A drone's computer lies on an open deck and needs a cover against knocks and dust that still lets it breathe.

Datum: the middle of the deck's top face; x right, y forward, z up.

- Deck: 110 mm square, 2 mm thick, with M3 threaded posts under it at (±50, ±50), 8 mm deep.
- The computer's fan is 40 mm square, centred at x = 2, and its top is at z = 22.1. It draws air from above. The computer gives off 18 W.
- Plugs on the right: USB-A at y = 29 and 8, three-way serial at y = -10, and a barrel plug for power at y = -26; one more USB-A on the front at x = -14. With their grips the USB-A plugs are up to 16 mm wide, the power plug 10 mm and the serial plug 6 mm. All are centred at z = 10.
- Memory card at the rear, x = 31, z = 4. Two indicator lamps to be seen at the rear, x = -36, z = 10 and 19.
- It comes off with one hand tool, leaving the plugs in. 20 a year.

With openings on all four sides and the top, a mould would need slides, and 20 covers a year would never pay for it. Sintered PA12 gives every opening free, in a 1.6 mm wall.

The cover is a box the size of the deck and 26 mm high, which leaves 2.3 mm over the fan. A column in each corner takes a long M3 screw, its head sunk 4 mm, down through the deck into the post. Four screws free the cover. They are also all that holds the deck to its posts, so with the cover off the deck lies loose, and the drone must not fly.

The plug openings are notches, open at the bottom and 15.5 mm high, so the cover lifts off over cables that stay plugged in. The card has a 14 x 3 mm slot, and the lamps have 2.5 mm holes.

Seven slots over the fan let air in, 882 mm² in all, and twelve on the left let it out, 630 mm². Carrying 18 W at a 10 °C rise takes 1.5 litres a second, or 2.4 m/s through the outlet, which is modest for a small fan.

The part in FreeCAD (millimetres):

```python
"""Computer cover."""

import math
import FreeCAD as App
import Part
from FreeCAD import Vector

M3_CLEAR = 3.4
POSTS = [(x, y) for x in (-50, 50) for y in (-50, 50)]
DECK_HALF = 55
DECK_CORNER = 5
COVER_H = 26
COVER_WALL = 1.6
SIDE_PORTS = {"camera": 29, "vision": 8, "serial": -10, "supply": -26}
RADIO_PORT_X = -14
COOLER_X = 2
VENT_W, VENT_PITCH, INLET_VENTS, INLET_L, OUTLET_VENTS, OUTLET_L = 3.5, 5.5, 7, 36, 12, 15
NOTCH_W, NOTCH_H = {"camera": 18, "vision": 18, "serial": 10, "supply": 12}, 15.5
COVER_COLUMN, COVER_RECESS_D, COVER_RECESS_H = 12, 6.2, 4
COVER_SPYHOLES, COVER_SPYHOLE_D, CARD_SLOT = [(-36, 10), (-36, 19)], 2.5, (14, 3, 1, 31, 4)  # in the rear face; slot: width, height, corner, x, z


def facing(heading, x=0, y=0, z=0):
    """A place whose z axis lies level along the heading, with its y axis up."""
    turn = App.Rotation(Vector(0, 0, 1), heading + 90) * App.Rotation(Vector(1, 0, 0), 90)
    return App.Placement(Vector(x, y, z), turn).toMatrix()


def bore(d, depth):
    """A cylinder that hangs down from the origin."""
    return Part.makeCylinder(d / 2, depth, Vector(0, 0, -depth))


def recess(width, height, depth, x=0, y=0):
    """A box that hangs down from z = 0, centred on x, y."""
    return Part.makeBox(width, height, depth, Vector(x - width / 2, y - height / 2, -depth))


def rounded(width, length, corner, depth, x=0, y=0):
    """A recess with rounded upright edges."""
    block = recess(width, length, depth, x, y)
    upright = [e for e in block.Edges if abs(e.tangentAt(e.FirstParameter).z) > 0.99]
    return block.makeFillet(corner, upright)


side, room = 2 * DECK_HALF, COVER_H - COVER_WALL
cover = rounded(side, side, DECK_CORNER, COVER_H).translated(Vector(0, 0, COVER_H))
cover = cover.makeFillet(1.2, [e for e in cover.Edges if e.CenterOfMass.z > COVER_H - 0.01])

inner = side - 2 * COVER_WALL
columns = [
    rounded(COVER_COLUMN, COVER_COLUMN, 4, room, x + math.copysign(2, x), y + math.copysign(2, y))
    for x, y in POSTS
]
cavity = recess(inner, inner, room).cut(columns)
cover = cover.cut(cavity.translated(Vector(0, 0, room)))

for x, y in POSTS:
    top = Vector(x, y, COVER_H)
    cover = cover.cut(bore(M3_CLEAR, COVER_H).translated(top))
    cover = cover.cut(bore(COVER_RECESS_D, COVER_RECESS_H).translated(top))

cuts = []
# Notches for the plugs
notches = [(facing(0, DECK_HALF, SIDE_PORTS[port]), width) for port, width in NOTCH_W.items()]
for place, width in [*notches, (facing(90, RADIO_PORT_X, DECK_HALF), NOTCH_W["camera"])]:
    cuts.append(rounded(width, 2 * NOTCH_H, 1.5, 2 * COVER_WALL).transformed(place))

# Card slot, and two holes for the board's lamps
width, height, corner, x, z = CARD_SLOT
slot = rounded(width, height, corner, 2 * COVER_WALL, x, z)
cuts.append(slot.transformed(facing(270, y=-DECK_HALF)))
for x, z in COVER_SPYHOLES:
    cuts.append(bore(COVER_SPYHOLE_D, 2 * COVER_WALL).transformed(facing(270, x, -DECK_HALF, z)))

# Air comes in over the fan and leaves on the left
for i in range(INLET_VENTS):
    y = (i - (INLET_VENTS - 1) / 2) * VENT_PITCH
    vent = recess(INLET_L, VENT_W, 2 * COVER_WALL, COOLER_X, y)
    cuts.append(vent.translated(Vector(0, 0, COVER_H)))
for i in range(OUTLET_VENTS):
    x = (i - (OUTLET_VENTS - 1) / 2) * VENT_PITCH
    vent = recess(VENT_W, OUTLET_L, 2 * COVER_WALL, x)
    cuts.append(vent.transformed(facing(180, -DECK_HALF, 0, COVER_H / 2)))

result = cover.cut(cuts).removeSplitter()
Part.show(result)
```
